- Lower case of a 2.5 kg bench centrifuge, with hand holds; wiped with alcohol; 3,000 a year.
- Datum, mm: rotor axis; bench z=0; rear +y. Underside z=8.
- Housing: seam at z=37, resting on the base by a step at z=40 inside its wall; x ±112.5, y −144 to 111; sides R520, ends R450, corners R44 front, R56 rear; wall 3. Screws: upward at (±75,−101) into bosses ending at z=45; through its rear wall at x=±39, z=45.
- Motor: three rubber mounts, M4 studs, radius 36 at 90/210/330°, seats z=19. Its plate (z=29 to 31, holes 8.4 at radius 56, same angles) may move 1 each way.
- Screwed on: guard bowl (±53,±53), z=49; gutter (±53,−113), z=34, draining at x=±58; circuit board, holes 88x50 about (0,−93), z=19.5.
- Rear, z=23: socket 12 at x=15; snap-in switch 19.2x13 at x=−13.
- Cord plug 10 at (74,−76).
- Four feet, plugs 14: (±75,−101), (±75,70).
- Buzzer above the front.

One tub has to carry the drive, board, bowl and housing, so I mould it in ABS with 3 mm walls. The outside draws downward and one straight slide forms the recessed rear panel. The rear screw holes lean with the housing's wall, so they are drilled in a jig.

The floor under the motor must be stiff. A ring rib at radius 36 joins the three mount seats, and radial ribs run outward from them. They are 7 high and 1.8 thick, thin enough not to sink the outside. Each seat has a 13 mm pocket below for its nut.

Each motor stop is a post with crossed fins. The fins end 1 mm under the plate, and the post ends 1 mm above it to take a washer. All tall posts are cored from below to keep their walls even.

A lip 3 high locates and carries the housing. Hand recesses 124 long open at the underside on both sides. Slots in the floor drain the gutter, vent the motor and let out the buzzer's sound.

CAD program (CadQuery, mm):

```python
"""Base."""

import math
import cadquery as cq

HULL = (112.5, -144, 111, 520, 450, 44, 56)
SOLE = (111.5, *HULL[1:5], 52, HULL[6])
BOTTOM = 8
SEAM = 37
WALL, DRAFT, DEEP_DRAFT = 3, 0.6, 1.1
HULL_DRAFT = 2.3
LIP = 3
BASE_IN, GRIP_X, GRIP_Y, GRIP_Z = 7, 90, (-70, 54), 20
WELL_D = 14
WELLS = [(-75, -101, 45), (75, -101, 45), (-75, 70, 20), (75, 70, 20)]  # x, y, top; the front two take screws
REAR_PANEL_Y, REAR_PANEL_Z, SOCKET_X, ROCKER_X = 102.5, 23, 15, -13
REAR_SCREW_ANGLES, REAR_SCREW_Z, REAR_LUG, CORD_PLUG, PLUG_D = (-5, 5), 45, 7, (74, -76), 10
GUARD_POST = 53
GUARD_Z = 45
GUARD_SEAT = 4
GUTTER = (116, 28, 6)
GUTTER_Z = 34
GUTTER_EAR = -20
DRIVE_BOARD_AT = (0, -93, 19.5)
DRIVE_HOLES = (88, 50)
RIB_T, RIB_H, POST_PILOT = 1.8, 7, 10
FLOOR = BOTTOM + WALL
MOUNT_R, MOUNT_ANGLES, MOUNT_Z, MOUNT_POCKET, PLATE_T = 36, (90, 210, 330), 19, 13, 2
MOUNT_H = 10
STOP_R, STOP_PLAY, STOP_WASHER = 56, 1, (11, 0.8, 3.7)
MOTOR_Z = MOUNT_Z + MOUNT_H + PLATE_T
PILOT = 2.3
BOSS = 6.4


def tan(degrees):
    return math.tan(math.radians(degrees))


def polar(r, degrees, x=0, y=0):
    return x + r * math.cos(math.radians(degrees)), y + r * math.sin(math.radians(degrees))


def turned(r, degrees):
    """The place at this radius and angle, turned by the angle."""
    return cq.Location((*polar(r, degrees), 0), (0, 0, 1), degrees)


MOUNTS, STOPS = ([polar(r, a) for a in MOUNT_ANGLES] for r in (MOUNT_R, STOP_R))
BOWL_POSTS = [(i * GUARD_POST, j * GUARD_POST, GUARD_Z + GUARD_SEAT) for i in (-1, 1) for j in (-1, 1)]
STOP_POSTS = [(x, y, MOTOR_Z + STOP_PLAY) for x, y in STOPS]
GUTTER_POSTS = [(x, DRIVE_BOARD_AT[1] + GUTTER_EAR, GUTTER_Z) for x in (-GUARD_POST, GUARD_POST)]
REAR_LUGS = [cq.Location((0, HULL[2] - HULL[4], 0), (0, 0, 1), a) * cq.Location((0, HULL[4], 0)) for a in REAR_SCREW_ANGLES]
REAR_SCREWS = [at * cq.Location((0, (SEAM - REAR_SCREW_Z) * tan(HULL_DRAFT), REAR_SCREW_Z), (1, 0, 0), HULL_DRAFT - 90) for at in REAR_LUGS]


def corner(half, end, side_r, end_r, r, inset, sign):
    """A right-hand round corner's points on the side, midway and on the end; sign is -1 in front, 1 at the rear."""
    side_x, end_y = half - side_r, end - sign * end_r
    a, b, d = side_r - r, end_r - r, math.hypot(side_x, end_y)
    spread = math.acos((a * a + d * d - b * b) / (2 * a * d))
    side_angle = math.degrees(math.atan2(end_y, -side_x) + sign * spread)
    x, y = polar(a, side_angle, side_x)
    end_angle = math.degrees(math.atan2(y - end_y, x))
    return [polar(r - inset, angle, x, y) for angle in (side_angle, (side_angle + end_angle) / 2, end_angle)]


def plan(shape, z, inset=0):
    """Four flat arcs with round corners, moved in by inset, at height z."""
    half, front, back, side_r, end_r, front_r, rear_r = shape
    right = [
        *reversed(corner(half, front, side_r, end_r, front_r, inset, -1)),
        (half - inset, 0),
        *corner(half, back, side_r, end_r, rear_r, inset, 1),
    ]
    left = [(-x, y) for x, y in reversed(right)]
    points = [*right, (0, back - inset), *left, (0, front + inset), right[0]]
    outline = cq.Workplane(origin=(0, 0, z)).moveTo(*points[0])
    for middle, end in zip(points[1::2], points[2::2]):
        outline = outline.threePointArc(middle, end)
    return outline.close().val()


def stack(shape, *rows):
    """A solid through an outline at rows of (z, inset)."""
    return cq.Solid.makeLoft([plan(shape, z, inset) for z, inset in rows], True)


def post(d, root, tip, draft=DRAFT):
    """A round post or core pin along z, d across at its tip and wider toward its root."""
    radii = (d / 2 + abs(tip - root) * tan(draft), d / 2)
    return cq.Solid.makeCone(*radii[::1 if tip > root else -1], abs(tip - root), cq.Vector(0, 0, min(root, tip)))


def rib(x0, x1, y0, y1, root, tip, draft=DRAFT):
    """A rib or steel blade along z, of these sizes at its tip and wider toward its root."""
    grow = 2 * abs(tip - root) * tan(draft)
    return (
        cq.Workplane(origin=((x0 + x1) / 2, (y0 + y1) / 2, root))
        .rect(abs(x1 - x0) + grow, abs(y1 - y0) + grow)
        .workplane(offset=tip - root)
        .rect(abs(x1 - x0), abs(y1 - y0))
        .loft(ruled=True)
        .val()
    )


def put(solid, places):
    """Copies of a solid at these points or locations."""
    return cq.Workplane().pushPoints(places).eachpoint(lambda at: solid.moved(at))


def base_form(inset=0):
    """The tub's outside, or with inset the room in it."""
    tub = cq.Solid.makeLoft([plan(SOLE, BOTTOM + inset, BASE_IN + inset * 0.77), plan(HULL, SEAM, 0.3 + inset)], True)
    form = cq.Workplane(obj=tub).faces("<Z").edges().fillet(5 - inset)
    for side in (-1, 1):  # hand recesses
        ends = [(BOTTOM - 1, GRIP_X - inset, GRIP_Y[0] - inset, GRIP_Y[1] + inset), (GRIP_Z + inset, GRIP_X + 3 - inset, GRIP_Y[0] + 8 - inset / 2, GRIP_Y[1] - 8 + inset / 2)]
        sketches = [
            cq.Sketch().rect(40, y1 - y0).vertices().fillet(3 + inset).moved(cq.Location(cq.Vector(side * (x + 20), (y0 + y1) / 2, z)))
            for z, x, y0, y1 in ends
        ]
        form = form.cut(cq.Workplane().placeSketch(*sketches).loft())
    return form


def rear_recess():
    # Flat panel for the DC socket and the rocker switch
    recess = (
        cq.Workplane("XZ", origin=(0, HULL[2] + 1, REAR_PANEL_Z))
        .placeSketch(cq.Sketch().rect(58, 21).vertices().fillet(3))
        .extrude(HULL[2] + 1 - REAR_PANEL_Y, taper=2)
    )
    openings = (
        cq.Workplane("XZ", origin=(0, REAR_PANEL_Y, REAR_PANEL_Z))
        .moveTo(ROCKER_X, 0)
        .rect(19.4, 13)
        .moveTo(SOCKET_X, 0)
        .circle(6.1)
        .extrude(WALL)
    )
    return recess.union(openings)


drilled_holes = True

rib_top, lug_top = FLOOR + RIB_H, REAR_SCREW_Z + 4
inside = (
    # Ribs, which keep the floor stiff under the motor's mounts
    cq.Workplane(obj=post(2 * MOUNT_R + RIB_T, FLOOR - 1, rib_top))
    .cut(post(2 * MOUNT_R - RIB_T, rib_top, FLOOR - 1))
    .union(put(rib(MOUNT_R, 150, -RIB_T / 2, RIB_T / 2, FLOOR - 1, rib_top), [turned(0, a) for a in MOUNT_ANGLES]))
    .union(put(rib(-RIB_T / 2, RIB_T / 2, -150, 150, FLOOR - 1, FLOOR + 4), [turned(GUARD_POST, a) for a in (0, 90, 180, 270)]))
    .union(rib(-31, 31, REAR_PANEL_Y - 2.3, HULL[2], FLOOR - 1, SEAM - 1))
    # lugs for the housing's rear screws
    .union(put(rib(-BOSS / 2, BOSS / 2, -WALL - REAR_LUG, 0, FLOOR - 1, lug_top), REAR_LUGS))
    .intersect(base_form(WALL / 2).union(stack(HULL, *[(z, WALL + (z - SEAM) * tan(HULL_DRAFT)) for z in (SEAM, lug_top)])))
)

base = (
    base_form()
    .cut(base_form(WALL))
    .union(stack(HULL, (SEAM, 1.75), (SEAM + LIP, 1.9)))
    .cut(stack(HULL, (SEAM, WALL + 0.3), (SEAM + LIP, WALL + 0.25)))
    .union(inside)
    .cut(rear_recess())
)
for y, z in ((0, SEAM - WALL), (-WALL - 0.8, REAR_SCREW_Z - 4)):  # hollow under the screws
    base = base.cut(put(rib(-1.3, 1.3, 2 - WALL - REAR_LUG, y, BOTTOM, z), REAR_LUGS))
for x, y, top in WELLS:  # wells, which the feet plug
    narrow = WELL_D - 2 * (top - WALL - BOTTOM) * tan(DEEP_DRAFT)
    base = base.union(put(post(narrow + 4.4, FLOOR - 1, top, DEEP_DRAFT), [(x, y)]))
    base = base.cut(put(post(narrow, BOTTOM, top - WALL, DEEP_DRAFT), [(x, y)]))
base = base.cut(put(cq.Workplane().circle(1.95).extrude(WALL, both=True).val(), WELLS[:2]))

# Posts for bowl, gutter and motor plate, cored from below; the plate sways between the posts' fins and washers
fin = rib(-STOP_WASHER[0] / 2, STOP_WASHER[0] / 2, -RIB_T / 2, RIB_T / 2, FLOOR - 1, MOTOR_Z - PLATE_T - STOP_PLAY)
base = base.union(put(fin, [turned(STOP_R, a) * turned(0, b) for a in MOUNT_ANGLES for b in (0, 90)]))
for x, y, top in BOWL_POSTS + GUTTER_POSTS + STOP_POSTS:
    base = (
        base.union(put(post(BOSS, FLOOR - 1, top, DEEP_DRAFT), [(x, y)]))
        .cut(put(post(PILOT, top, top - POST_PILOT, 0.3), [(x, y)]))
        .cut(put(post(3, BOTTOM, top - POST_PILOT - WALL, DEEP_DRAFT), [(x, y)]))
    )
drive_posts = [(DRIVE_BOARD_AT[0] + i * DRIVE_HOLES[0] / 2, DRIVE_BOARD_AT[1] + j * DRIVE_HOLES[1] / 2) for i in (-1, 1) for j in (-1, 1)]
base = (
    base.union(put(post(BOSS, FLOOR - 1, DRIVE_BOARD_AT[2]), drive_posts))
    .cut(put(post(PILOT, DRIVE_BOARD_AT[2], FLOOR - 0.5, 0.3), drive_posts))
    # seats of the motor's mounts, with pockets for their nuts
    .union(put(post(MOUNT_POCKET + 6, FLOOR - 1, MOUNT_Z, 3), MOUNTS))
    .cut(put(post(MOUNT_POCKET, BOTTOM, MOUNT_Z - WALL, 3), MOUNTS))
    .cut(put(post(4.5, BOTTOM, MOUNT_Z), MOUNTS))
)
floor_openings = (
    cq.Workplane(origin=(0, 0, BOTTOM))
    # vents under the motor
    .rarray(7, 1, 5, 1)
    .slot2D(36, 3, 90)
    # drains under the gutter's ends
    .pushPoints([(s * (GUTTER[0] / 2 + 1.5) + i * 3, DRIVE_BOARD_AT[1]) for s in (-1, 1) for i in (-1, 1)])
    .slot2D(GUTTER[1], 3, 90)
    # openings for the buzzer's sound
    .pushPoints([(-32, -126), (32, -126)])
    .slot2D(38, 3.5)
    # for the lock's release cord
    .pushPoints([CORD_PLUG])
    .circle(PLUG_D / 2 + 0.05)
    .extrude(WALL)
)
base = base.cut(floor_openings)
if drilled_holes:
    base = base.cut(put(cq.Workplane().circle(PILOT / 2).extrude(-(WALL + REAR_LUG + 1)).val(), REAR_SCREWS))

result = base
```
